Design the top cover of a flooded sonar bay in an underwater vehicle, 12 a year.

- It continues the hull's skin, 323.85 mm in diameter.
- Each end lies on a ring's collar, 315.7 diameter and 38 wide. The rings' shoulders are 1,815 apart.
- Sonar frames lie along both sides; their upper edges are 6 degrees above level.
- Four foam blocks lie close beneath, each 428 long with 4 mm between them, the first 45 from the front shoulder. Each has bolt pockets on the centre line, 94 and 334 from its front. Air must leave the pockets and both ends of the row.
- On the crane the flooded bay hangs forward from its aft ring. At 2 g that bends the aft end with 3.4 kN m, and this cover is the tie along the top.
- Sea water stands on both sides.

With water on both sides there is no pressure to hold, only the pull along the top. With a lever of about 0.25 m to the bay's lower side, 3.4 kN m makes some 14 kN. A single sheet of 5052-H32, laser-cut and rolled, carries that and stands up to the sea.

The arc is 166 degrees, which clears the frames by a degree on each side. The sheet is 4 mm thick. An M5 countersunk head set 0.3 mm under the skin needs 3.15 mm, so 3 mm sheet would be cut through.

Lengthwise the cover is 1,814 mm, and stops 0.5 mm short of each shoulder. At 1,815 mm, just the space between the shoulders, it would have no play, and paint or a slightly long cut would keep it from dropping in. The two rows of screws are 1,777 mm apart, to match the rings' threads.

Each end has 18 screws, 9 degrees apart and 19 mm from the ring's shoulder, which is 18.5 mm from the cover's edge. They average 0.8 kN, but the pull isn't shared evenly. The worst is estimated at 3.4 kN against 3.7 kN at yield, so this row needs a load test.

Ten 6 mm vents on the crown let the air out: one over each of the eight pockets and one at each end of the foam.

The model, in build123d:

```python
"""Upper shell."""

import math
from build123d import *

HULL_D = 323.85
R = HULL_D / 2
TOP = 90
NOSE_JOINT, PAYLOAD_JOINT = 200, 2160
CLEAR = {2.5: 2.9, 3: 3.4, 4: 4.5, 5: 5.5, 6: 6.6, 8: 9, 10: 11}
COUNTERSUNK = 2.24  # ISO 10642 head, in diameters
SUNK = 0.3  # countersunk heads lie this far under the skin
VENT_D = 6
SHELL_T = 4
SHELL_R = R - SHELL_T
FORE_LAND, AFT_LAND = 55, 90
SHELL_X = NOSE_JOINT + FORE_LAND
SHELL_L = PAYLOAD_JOINT - AFT_LAND - SHELL_X  # between the rings' shoulders; z = 0 lies at the fore one
END_GAP = 0.5  # the cover stops this far short of each shoulder, so that it drops in
DEPRESSION, FACET_HALF_ANGLE = 16, 23  # the arrays look this far down
UPPER_ARC = 180 - 2 * (FACET_HALF_ANGLE - DEPRESSION)
ROW_SCREWS, ROW_STEP = 18, 9  # on the crane the module hangs from the upper shell, whose pull passes through a row at each end
ROW_ANGLES = [TOP + ROW_STEP * (k - (ROW_SCREWS - 1) / 2) for k in range(ROW_SCREWS)]
FORE_ANGLES = (ROW_ANGLES, (235, 270, 305))
AFT_ANGLES = (ROW_ANGLES, range(234, 307, 18))
SHELL_SCREW_Z = 19
DECK_X = 297
FOAM_L = 428
FOAM_GAP = 4
FOAM_COUNT = 4
FOAM_BOLTS = (94, 334)
DOWN = (Align.CENTER, Align.CENTER, Align.MAX)
CUT = Mode.SUBTRACT


def polar(r, angle):
    return r * math.cos(math.radians(angle)), r * math.sin(math.radians(angle))


def radial(angle, r=0, z=0):
    """On a round piece: z points outward, x along the piece's axis."""
    return Plane(origin=(*polar(r, angle), z), x_dir=(0, 0, 1), z_dir=(*polar(1, angle), 0)).location


def figure(points, plane=Plane.XY):
    """A closed outline. A third number makes the way to that point an arc of that radius, anticlockwise if positive."""
    with BuildSketch(plane) as sketch:
        with BuildLine():
            for a, b in zip(points, [*points[1:], points[0]]):
                if len(b) > 2:
                    RadiusArc(a[:2], b[:2], -b[2])
                else:
                    Line(a[:2], b)
        make_face()
    return sketch.sketch


def bore(d, depth, above=0):
    with Locations((0, 0, above)):
        Cylinder(d / 2, depth + above, align=DOWN, mode=CUT)


def countersunk(d, depth, above=1):
    """Seat and clearance hole of an ISO 10642 screw whose top lies at the origin."""
    r = COUNTERSUNK * d / 2
    with Locations((0, 0, above)):
        Cone(CLEAR[d] / 2, r + above, r + above - CLEAR[d] / 2, align=DOWN, mode=CUT)
    bore(CLEAR[d], depth)


SHELL_ENDS = (SHELL_SCREW_Z, SHELL_L - SHELL_SCREW_Z)
UPPER_SCREWS, LOWER_ENDS = [[(a, z) for z, row in zip(SHELL_ENDS, rows) for a in row] for rows in zip(FORE_ANGLES, AFT_ANGLES)]
FOAM_X = [DECK_X + 3 + k * (FOAM_L + FOAM_GAP) for k in range(FOAM_COUNT)]
VENTS = [(TOP, x, VENT_D) for x in (FOAM_X[0] - FOAM_GAP, *[x + bolt for x in FOAM_X for bolt in FOAM_BOLTS], FOAM_X[-1] + FOAM_L + FOAM_GAP)]


def arch_section(middle, arc, r, t):
    a, b = middle - arc / 2, middle + arc / 2
    return figure([polar(r + t, a), (*polar(r + t, b), r + t), polar(r, b), (*polar(r, a), -r)])


middle = TOP
arc = UPPER_ARC
screws = UPPER_SCREWS
openings = VENTS

with BuildPart() as cover:
    extrude(Pos(0, 0, END_GAP) * arch_section(middle, arc, SHELL_R, SHELL_T), SHELL_L - 2 * END_GAP, dir=(0, 0, 1))
    with Locations(*[radial(a, R - SUNK, z) for a, z in screws]):
        countersunk(5, 8)
    for angle, x, d in openings:
        with Locations(radial(angle, R, x - SHELL_X)):
            bore(d, 8, 1)

result = cover.part
```
